A rod that keeps a barge platform from moving sideways is anchored on top of a post. The post stands on a foundation deck, and the anchor plate's underside is 2,185 mm above it. The rod's ball lies 2,225 above the deck and 800 to one side of the post's axis. It pushes or pulls sideways with up to 3.8 MN, and with 0.6 MN upright when the platform is at the end of its travel. A brace 300 mm square comes up from the other side at 47°, and its axis meets the post's 80 below the ball. Two upright ribs lie flat on the post's sides near the top. Two a year; open deck at sea.

The brace takes the sideways force, so the post works mainly in tension or compression: 3.8 MN × tan 47° is 4.1 MN, and with the upright part 4.7. Bending comes from the 80 mm by which the brace misses the ball (0.3 MN m) and from 0.6 MN at 800 (0.5 MN m).

Square hollow section of 400 × 400 × 35 in S355 has about 48,500 mm². That gives 97 MPa along the post and 150 in bending, so under 250 together. Its flat sides let the ribs lie on them, and at 400 it is wider than the brace, which leaves room for the weld. It is sawn square at both ends, 2,185 long, and painted after welding.

The model, in build123d:

```python
"""Sway post. It lies along X here: its foot, on the deck, is at x = 0, and X points up once it stands."""

import functools
import math
from build123d import *

def sin(degrees):
    return math.sin(math.radians(degrees))


def cos(degrees):
    return math.cos(math.radians(degrees))


ROD_Z = 3950
RAIL_H = 500
WIDE_FLAT = 1000
LARGEST_CORNER = 60  # of hot-finished hollow sections
WALL_H = 1200
DECK_T = 25
WALL_TOP = RAIL_H + WALL_H
DECK_Z = WALL_TOP + DECK_T
SWAY_POST = 400
SWAY_WALL = 35
SWAY_PLY = 40
STEEL = "structural steel S355"
BLUE = "#1763b4 paint"
PIECES = {}


def name_of(make):
    return make.__name__.removeprefix("make_").replace("_", " ").capitalize()


def listed(**entry):
    def enter(make):
        PIECES[name_of(make)] = entry if "bought" in entry else {"folder": make.__name__.removeprefix("make_"), **entry}
        return functools.cache(make)
    return enter


def made(finish, material=STEEL, **entry):
    return listed(material=material, finish=finish, **entry)


def sawn(section, length, start=0, end=0):
    with BuildPart() as bar:
        extrude(Plane.YZ.offset(-WIDE_FLAT) * section, amount=length + 2 * WIDE_FLAT, dir=(1, 0, 0))
        split(bisect_by=Plane((0, 0, 0), z_dir=(cos(start), -sin(start), 0)), keep=Keep.TOP)
        split(bisect_by=Plane((length, 0, 0), z_dir=(cos(end), -sin(end), 0)), keep=Keep.BOTTOM)
    return bar.part


def hollow(w, h, wall, *cuts):
    radius = min(2 * wall, LARGEST_CORNER)
    with BuildSketch() as section:
        RectangleRounded(w, h, radius)
        RectangleRounded(w - 2 * wall, h - 2 * wall, radius - wall, mode=Mode.SUBTRACT)
    return sawn(section.sketch, *cuts)


@made(BLUE)
def make_sway_post():
    return hollow(SWAY_POST, SWAY_POST, SWAY_WALL, ROD_Z - SWAY_PLY - DECK_Z)


result = make_sway_post()
```
